This is the last long link of a robot arm. It carries the bending wrist between two cheeks and houses two motors. Datum: the bend axis, on the centre plane.

- Forearm flange, 203 mm behind: 56 mm spigot 2.5 long, M6 screws at (±44.5, ±39), (±44, 0) and (0, ±42), 6 mm dowel at (−43, 27), across and up.
- Far cheek: reducer with 58 mm pilot and 74 mm flange, seated 45 mm out, twelve M3 on 66 mm.
- Near cheek: bearing 65 mm outside, 7 wide, free to float endways.
- Wrist: 72 mm wide. Its front, 70 mm across and 76 mm ahead, swings ±130°.
- Motors: 40 mm square, 95 long, crosswise, 168 and 120 mm behind, with belts outside opposite cheeks.
- Leads: through the forearm's 46 mm bore; their earth wire ends at an M4 screw outside the far cheek, 70 mm behind.
- Zero: a 4 mm pin through the near cheek, 42 mm ahead, into the wrist.
- On top of the far cheek, 43 mm out: the tool cable's clip, on one M4 24 mm behind, and an index plate over the axis, on two M3 12 mm apart.

Covers and motor plates will follow your faces. The rear joint sees about 200 N m at the drives' peak and twice that in an emergency stop. Dusty hall; 300 a year.

Weight out here loads every joint behind it, so I choose aluminium A356. At 300 a year it is sand-cast, with one core for the motor bay and one for the gap, then milled.

The gap is 76 mm, 2 mm a side round the wrist. It ends 89 mm behind the axis. At 130° the wrist's front corner comes back to about 76 mm, so it clears.

The bay runs from 96 to 192 mm behind the axis, which holds both motors with 4 mm at either end. Windows above and below give access, and the plugs come in from above. Outside, each cheek is recessed for its belt to a floor 48 mm out, leaving 10 mm of cheek.

The reducer's M3 threads get 7 mm of metal. The bearing's seat is 7.5 mm deep, so its outer ring can float.

At the rear, 400 N m over about 80 mm is 5 kN, shared by three M6 screws that hold about 7.5 kN each at 9 N m.

The model, in FreeCAD:

```python
"""Wrist fork."""

import math
import FreeCAD as App
import Part
from FreeCAD import Vector

X, Y, Z = Vector(1, 0, 0), Vector(0, 1, 0), Vector(0, 0, 1)
NX, NY, NZ = Vector(-1, 0, 0), Vector(0, -1, 0), Vector(0, 0, -1)
PITCH = {3: 0.5, 4: 0.7, 5: 0.8, 6: 1, 8: 1.25, 10: 1, 14: 1, 16: 2, 32: 1.5}  # M10, M14 and M32 are fine threads
DRAFT, STOCK = 1.2, 2.5  # of the sand castings
LEAD = 0.6  # lead-in of seats and spigots
PRESS = 0.02
DOWEL_D, DOWEL_IN = 6, 8  # dowels that clock the links, and their depth on either side
EARTH_SPOT, EARTH_SINK = 12, 1.5  # spot faces under the earth lugs, which stay bare


class Holes:
    """A pattern of like holes. They start at the points and run against out; sunk: diameter and height of the room for a head."""
    def __init__(self, at, out, d, depth, kind, through, sunk=()):
        self.at = at
        self.out = out
        self.d = d
        self.depth = depth
        self.kind = kind  # tapped or reamed
        self.through = through
        self.sunk = sunk


def tapped(at, out, m, depth, through=False, sunk=()):
    return Holes(at, out, m, depth, "tapped", through, sunk)


def reamed(at, out, d, depth, through=False):
    return Holes(at, out, d, depth, "reamed", through)


def dowelled(at, out):
    """Press seat of a clocking dowel."""
    return reamed(at, out, DOWEL_D - PRESS, DOWEL_IN)


def earthing(faces, out, depth, through=False, sink=EARTH_SINK):
    """Threads and spot faces of earth lugs, at these points of a face; each wire has its own."""
    return tapped([Vector(*face) - out * sink for face in faces], out, 4, depth, through, (EARTH_SPOT, sink + 1))


def polar(r, angle, centre=(0, 0)):
    return centre[0] + r * math.cos(math.radians(angle)), centre[1] + r * math.sin(math.radians(angle))


def circle(pcd, n, start=0):
    return [polar(pcd / 2, start + 360 * k / n) for k in range(n)]


def grid(us, vs):
    return [(u, v) for u in us for v in vs]


def on_x(x, places):
    return [(x, u, v) for u, v in places]


def on_y(y, places):
    return [(u, y, v) for u, v in places]


def on_z(z, places):
    return [(u, v, z) for u, v in places]


FORE_L = 700
BEND_GEAR = {"od": 74, "pcd": 66, "count": 12, "screw": 3, "body": 58}  # strain-wave reducer
NECK_BORE = 46
NECK_END = 497
SPIGOT_D, SPIGOT_H = 56, 2.5
FORK_SPOTS = grid((-44.5, 44.5), (-39, 39))
FORK_SIDE_SPOTS, FORK_EDGE_SPOTS = circle(88, 2), circle(84, 2, 90)  # a shorter screw in the middle of each side
FORK_DOWEL = (-43, 27)
FORK_REAR, FORK_R, FORK_HALF, FORK_GAP, CROTCH_X, CROTCH_R = NECK_END - FORE_L, 48, 58, 38, -89, 12
BAY, BAY_HALF, BAY_OPENING, BAY_CORNER = (-192, -96), 40, 26, 12  # motor bay
RECESS_Y, RECESS_R, RECESS_REAR, RECESS_CORNER = 48, 37.5, -194, 11  # under the side covers
LID_X = -146
LID_L = 100
LID_W = 88
LID_Z = 49
LID_WINDOW = (70, 52)
LID_SPOTS, LID_THREAD = grid((-42, 0, 42), (-35, 35)), LID_Z - BAY_HALF + BAY_CORNER / 2
COVER_SCREW_R = 42
COVER_SPOTS = grid((-174, -116, -58, 0), (-COVER_SCREW_R, COVER_SCREW_R)) + grid((-198,), (-22, 22)) + [polar(COVER_SCREW_R, a) for a in (-25, 25)]
BEND_CD = 168
TWIST_CD = 120
MOTOR_PLATE_SLOTS = grid((-9, 9), (-31, 31))
CHEEK_BEARING = (50, 65, 7)
CHEEK_SHOULDER = 61
BEND_SEAT_Y, FORK_EARTH = 45, (-70, 0)
J5_ZERO_AT, WRIST_ZERO_D = (42, 0), 4  # a pin through the near cheek into the wrist sets its bend to zero
CLIP_AT = (-24, 43, 46)
INDEX_AT = (0, *CLIP_AT[1:])
INDEX_SPOT = 25
INDEX_SPOTS = circle(12, 2)
FORK_HOLES = {"neck": tapped(on_x(FORK_REAR, FORK_SPOTS), NX, 6, 16),
              "neck sides": tapped(on_x(FORK_REAR, FORK_SIDE_SPOTS), NX, 6, BAY[0] + 1 - FORK_REAR, True),
              "neck edges": tapped(on_x(FORK_REAR, FORK_EDGE_SPOTS), NX, 6, 10.5),
              "index": tapped([Vector(*INDEX_AT) + Vector(u, v, 0) for u, v in INDEX_SPOTS], Z, 3, 5),
              "dowel": dowelled(on_x(FORK_REAR, [FORK_DOWEL]), NX),
              "zero": reamed(on_y(-FORK_HALF, [J5_ZERO_AT]), NY, WRIST_ZERO_D, FORK_HALF - FORK_GAP, True),
              "earth": earthing(on_y(RECESS_Y, [FORK_EARTH]), Y, RECESS_Y - FORK_GAP - EARTH_SINK, True),
              "top": tapped(on_z(LID_Z, [(LID_X + u, v) for u, v in LID_SPOTS]), Z, 4, LID_THREAD, True),
              "bottom": tapped(on_z(-LID_Z, [(LID_X + u, v) for u, v in LID_SPOTS]), NZ, 4, LID_THREAD, True),
              "clip": tapped([CLIP_AT], Z, 4, 7.5, sunk=(24, 3)),
              "near cover": tapped(on_y(-FORK_HALF, COVER_SPOTS), NY, 4, 8.5),
              "far cover": tapped(on_y(FORK_HALF, COVER_SPOTS), Y, 4, 8.5),
              "twist plate": tapped(on_y(-RECESS_Y, [(u - TWIST_CD, v) for u, v in MOTOR_PLATE_SLOTS]), NY, 4, RECESS_Y - BAY_HALF, True),
              "bend plate": tapped(on_y(RECESS_Y, [(u - BEND_CD, v) for u, v in MOTOR_PLATE_SLOTS]), Y, 4, RECESS_Y - BAY_HALF, True),
              "reducer": tapped(on_y(BEND_SEAT_Y, circle(BEND_GEAR["pcd"], BEND_GEAR["count"], 180 / BEND_GEAR["count"])), Y, BEND_GEAR["screw"], BEND_SEAT_Y - FORK_GAP, True)}


def drill(shape, *patterns):
    """Cuts the holes in the shape; a blind thread or reamed seat has its drilled hole under it."""
    for holes in patterns:
        tools = []
        for p in holes.at:
            at, down = Vector(*p), holes.out * -1
            tools.append(Part.makeCylinder(holes.d / 2, holes.depth + 0.01 * holes.through, at, down))
            if holes.kind == "tapped" and not holes.through:
                tools.append(Part.makeCylinder((holes.d - PITCH[holes.d]) / 2, holes.depth + 2 * PITCH[holes.d], at, down))
            if holes.kind == "reamed" and not holes.through:
                tools.append(Part.makeCylinder(round(holes.d - 0.2, 1) / 2, holes.depth + 1, at, down))
            if holes.sunk:
                tools.append(Part.makeCylinder(holes.sunk[0] / 2, holes.sunk[1], at, holes.out))
        shape = shape.cut(tools)
    return shape


def seat(at, out, d, depth, lead=LEAD):
    """The cutter of a seat with its lead-in into the face at that point."""
    points = [(0, -depth), (d / 2, -depth), *([(d / 2, -lead), (d / 2 + lead, 0)] if lead else [(d / 2, 0)]), (0, 0)]
    section = Part.makePolygon([Vector(r, 0, h) for r, h in points + points[:1]])
    cutter = Part.Face(section).revolve(Vector(0, 0, 0), Z, 360)
    cutter.Placement = App.Placement(Vector(*at), App.Rotation(Z, out))
    return cutter


def arc(r, start, end, centre, z):
    return Part.Arc(*[Vector(*polar(r, a, centre), z) for a in (start, (start + end) / 2, end)])


def joined(arcs):
    """The closed wire of these arcs with straight lines between them."""
    edges = []
    for this, following in zip(arcs, arcs[1:] + arcs[:1]):
        edges += [this.toShape(), Part.LineSegment(this.EndPoint, following.StartPoint).toShape()]
    return Part.Wire(edges)


def rounded_box(w, h, r, at=(0, 0), inset=0, z=0):
    r -= inset
    u, v = w / 2 - inset - r, h / 2 - inset - r
    return joined([arc(r, start, start + 90, (at[0] + i * u, at[1] + j * v), z)
                   for start, i, j in ((0, 1, 1), (90, -1, 1), (180, -1, -1), (270, 1, -1))])


def bullet(r, rear, corner, inset=0, z=0):
    """A band from x = rear that ends in a half circle about the origin."""
    r, rear, corner = r - inset, rear + inset, corner - inset
    return joined([arc(r, -90, 90, (0, 0), z),
                   arc(corner, 90, 180, (rear + corner, r - corner), z),
                   arc(corner, 180, 270, (rear + corner, corner - r), z)])


def side_view(shape, y=0):
    """Stands a shape up from XY into the side view, x to the right and z up, at that y; its z then runs along -y."""
    return shape.rotated(Vector(0, 0, 0), X, 90).translated(Vector(0, y, 0))


def drafted(profile, sizes, amount, draft=DRAFT):
    """The profile extruded along z, with draft."""
    inset = abs(amount) * math.tan(math.radians(draft))
    return Part.makeLoft([profile(*sizes), profile(*sizes, inset=inset, z=amount)], True, True)


def drawn(profile, sizes, amount, draft=DRAFT):
    """Extrudes a side view from the parting to both sides, with draft."""
    return side_view(drafted(profile, sizes, amount, draft).fuse(drafted(profile, sizes, -amount, draft)))


def fork_casting():
    wide = FORK_HALF + STOCK
    casting = drawn(bullet, (FORK_R, FORK_REAR - STOCK - 1, 3), wide)
    casting = casting.fuse(drawn(rounded_box, (LID_L + 3, 2 * (LID_Z + STOCK + 1), 2, (LID_X, 0)), LID_W / 2 + 1)).removeSplitter()
    for side in (-1, 1):
        recess = drafted(bullet, (RECESS_R - STOCK, RECESS_REAR + STOCK, RECESS_CORNER), side * (FORK_HALF - RECESS_Y), 3)
        casting = casting.cut(side_view(recess, side * wide))
    return casting


def fork_rooms():
    """The motor bay with its windows, and the gap between the cheeks."""
    bay = drawn(rounded_box, (BAY[1] - BAY[0], 2 * BAY_HALF + 1, BAY_CORNER, (sum(BAY) / 2, 0)), BAY_HALF, 1)
    windows = Part.Face(rounded_box(*LID_WINDOW, 8, (LID_X, 0), z=-LID_Z - 6)).extrude(Z * (2 * (LID_Z + 6)))
    neck = Part.makeCylinder(NECK_BORE / 2, 24, Vector(FORK_REAR - 8, 0, 0), X)
    gap = Part.Face(rounded_box(FORK_R + 20 - CROTCH_X, 2 * FORK_GAP, CROTCH_R, ((FORK_R + 20 + CROTCH_X) / 2, 0), z=-FORK_R - 6)).extrude(Z * (2 * (FORK_R + 6)))
    return bay, windows, neck, gap


fork = fork_casting()
for room in fork_rooms():
    fork = fork.cut(room)

# Takes the stock off the machined faces
fork = fork.cut(Part.makeBox(20, 160, 160, Vector(FORK_REAR - 20, -80, -80)))
fork = fork.cut(seat((FORK_REAR, 0, 0), NX, SPIGOT_D, SPIGOT_H + 0.5))
for side in (-1, 1):
    fork = fork.cut(Part.makeBox(600, 12, 120, Vector(-300, FORK_HALF if side > 0 else -FORK_HALF - 12, -60)))
    recess = Part.Face(bullet(RECESS_R, RECESS_REAR, RECESS_CORNER)).extrude(Z * (-side * 12))
    fork = fork.cut(side_view(recess, side * RECESS_Y))
    fork = fork.cut(Part.makeBox(600, 140, 12, Vector(-300, -70, LID_Z if side > 0 else -LID_Z - 12)))
opening = rounded_box(BAY[1] - BAY[0] - 2, 2 * BAY_OPENING, 6.5, (sum(BAY) / 2, 0), z=-FORK_HALF)
fork = fork.cut(side_view(Part.Face(opening).extrude(Z * (2 * FORK_HALF))))
fork = fork.cut(seat((0, RECESS_Y, 0), Y, BEND_GEAR["od"] + 0.6, RECESS_Y - BEND_SEAT_Y, 0))
fork = fork.cut(seat((0, BEND_SEAT_Y, 0), Y, BEND_GEAR["body"], 20))
fork = fork.cut(seat((0, -RECESS_Y, 0), NY, CHEEK_BEARING[1] + PRESS, CHEEK_BEARING[2] + 0.5))  # the outer ring floats
fork = fork.cut(seat((0, -RECESS_Y, 0), NY, CHEEK_SHOULDER, 20, 0))
fork = fork.cut(seat((*INDEX_AT[:2], LID_Z), Z, INDEX_SPOT, LID_Z - INDEX_AT[2], 0))
fork = drill(fork, *FORK_HOLES.values())

result = fork.removeSplitter()
Part.show(result)
```
